- Where two cables cross under running roller chains, this piece covers them from above.
- Datum: the floor it stands on, 2 mm sheet on a deck plate, is z = 0; y = 0 is a web at one end; x = 0 lies midway between the cables.
- Cables: 10 mm in diameter, at x = ±13.5, centres at z = 21, running along y.
- They enter and leave through rubber grommets, which reach to y = 2 at one end and begin at y = 65 at the other.
- Chains pass overhead at z = 52 and may sag a few millimetres with wear. They drip oil.
- Build rate: 20 a year.

A hat section does this with four bends: a roof, two sides and two feet. It is 2 mm DC01, laser cut and bent, stiff enough to fend off a slack chain.

Inside, the duct is 44 mm wide and 29 high. The cables need 37 mm and reach z = 26, so they have 3 mm above and 3.5 at each side and are not pinched. The roof's top at 31 mm leaves 21 mm to the chains.

Its length of 61 mm fills the space between the grommets with 1 mm to spare at each end, so hardly any cable is bare and no sheet edge presses on rubber.

The feet stand out 24 mm on each side, and each has one 5.5 mm hole, 38 mm from the middle, where a hexagon key reaches its screw beside the roof.

The part in FreeCAD (millimetres):

```python
"""Cable duct. Its flanges lie on z = 0, and the cables run along y. Here y = 0 is the middle of its length, 33.5 from the web."""

import FreeCAD as App
import Part
from FreeCAD import Vector

CLEAR = {4: 4.5, 5: 5.5, 6: 6.6, 8: 9, 10: 11, 12: 13.5}
SHEET_T = 2
SHEET_R = 2
DUCT_W, DUCT_H, DUCT_L, DUCT_FLANGE, DUCT_SCREW_X = 48, 31, 61, 24, 38  # its roof covers the cables, 21 below the chains


def bent(line, t, radius, length):
    """Bent sheet of a length along y, from the corners of its middle line."""
    points = [Vector(x, 0, z) for x, z in line]
    ways = [(b - a).normalize() for a, b in zip(points, points[1:])]
    sides = [Vector(-way.z, 0, way.x) * (t / 2) for way in ways]
    mitres = [sides[0], *((a + b) * (1 / (1 + u.dot(v))) for a, b, u, v in zip(sides, sides[1:], ways, ways[1:])), sides[-1]]
    outline = [p + m for p, m in zip(points, mitres)] + [p - m for p, m in zip(points, mitres)][::-1]
    section = Part.Face(Part.makePolygon(outline + outline[:1]))
    section.translate(Vector(0, -length / 2, 0))
    sheet = section.extrude(Vector(0, length, 0))

    inner, outer = [], []
    for p, m, u, v in zip(points[1:], mitres[1:], ways, ways[1:]):
        inward = m if u.x * v.z - u.z * v.x > 0 else m * -1
        inner.append(p + inward)
        outer.append(p - inward)
    for corners, r in ((inner, radius), (outer, radius + t)):
        edges = [e for e in sheet.Edges if any((e.CenterOfMass - c).Length < 0.01 for c in corners)]
        sheet = sheet.makeFillet(r, edges)
    return sheet


low, high, wall = SHEET_T / 2, DUCT_H - SHEET_T / 2, (DUCT_W - SHEET_T) / 2
half = [(wall, high), (wall, low), (DUCT_W / 2 + DUCT_FLANGE, low)]
duct = bent([*((-x, z) for x, z in reversed(half)), *half], SHEET_T, SHEET_R, DUCT_L)
for side in (-1, 1):
    duct = duct.cut(Part.makeCylinder(CLEAR[5] / 2, SHEET_T, Vector(side * DUCT_SCREW_X, 0, 0)))

result = duct
Part.show(result)
```
